Each leg of our games table gets a grey nose on its outer edge, to look slimmer and to take the kicks.

The leg's edge is a flat face, 77 wide, that leans 11° from the vertical. Its ends are level, at 12 and 759 above the floor. The trim is glued on this face over its full length.

At the bottom it stands on a foot cap. The cap's plan is 79 wide near the leg's edge and narrows to 38 wide, 21.5 out from the edge, measured level. The trim must stay inside that outline.

It carries none of the table's weight. Shoes, vacuum cleaners and mops will hit it, so the colour should go right through. Four are used per table: 20,000 a year.

The same section over the whole length, at 20,000 a year, means a plastic profile sawn to length. PVC coloured grey throughout shows no other colour when scratched.

The section is a flat-nosed wedge. It covers the 77 mm face, stands 20 mm out and tapers towards a 36 mm nose with 20 mm radii at its corners. Measured level on the leaning leg, 20 mm becomes 20.4, which stays inside the foot cap's 21.5.

It is a closed hollow with 2 mm walls. The closed back makes it stiff against kicks and gives the glue one flat face. The sides end in edges 2 mm high, flush with the leg, so there is no feather edge to chip.

Both ends are sawn at 11°, parallel to each other. The piece is 761 long along the leg and ends level at top and bottom.

The model, in CadQuery:

```python
"""Leg trim, lying along X: x = 0 is the middle of its length, and its upper end points to +X.

The glued face lies on z = 0 and the nose points to +Z.
"""

import math
import cadquery as cq

HEIGHT = 815
RAIL_H = 40
SHEET_T = 1
CORE_T = 15
BED_Z = HEIGHT - RAIL_H
CORE_Z = BED_Z - SHEET_T - CORE_T
LEG_T = 77
SPLAY = 11
TRIM, TRIM_NOSE, TRIM_R, TRIM_T, FOOT_H = 20, 36, 20, 2, 12
RAKE = math.tan(math.radians(SPLAY))
LEG_L = (CORE_Z - FOOT_H) / math.cos(math.radians(SPLAY))


def trim_section():
    return (
        cq.Sketch()
        .polygon([
            (-LEG_T / 2, 0),
            (LEG_T / 2, 0),
            (LEG_T / 2, TRIM_T),
            (TRIM_NOSE / 2, TRIM),
            (-TRIM_NOSE / 2, TRIM),
            (-LEG_T / 2, TRIM_T),
            (-LEG_T / 2, 0),
        ])
        .vertices(">Y")
        .fillet(TRIM_R)
        .reset()
        .wires()
        .offset(-TRIM_T, mode="s")
        .reset()
    )


section = trim_section()

# side view of the leg's length, with both ends raked
raked = (
    cq.Workplane("XZ")
    .polyline([
        (-LEG_L / 2 + RAKE * TRIM, -TRIM),
        (LEG_L / 2 + RAKE * TRIM, -TRIM),
        (LEG_L / 2 - RAKE * 2 * TRIM, 2 * TRIM),
        (-LEG_L / 2 - RAKE * 2 * TRIM, 2 * TRIM),
    ])
    .close()
    .extrude(LEG_T, both=True)
)

result = (
    cq.Workplane("YZ")
    .placeSketch(section)
    .extrude(LEG_L, both=True)
    .intersect(raked)
)
```
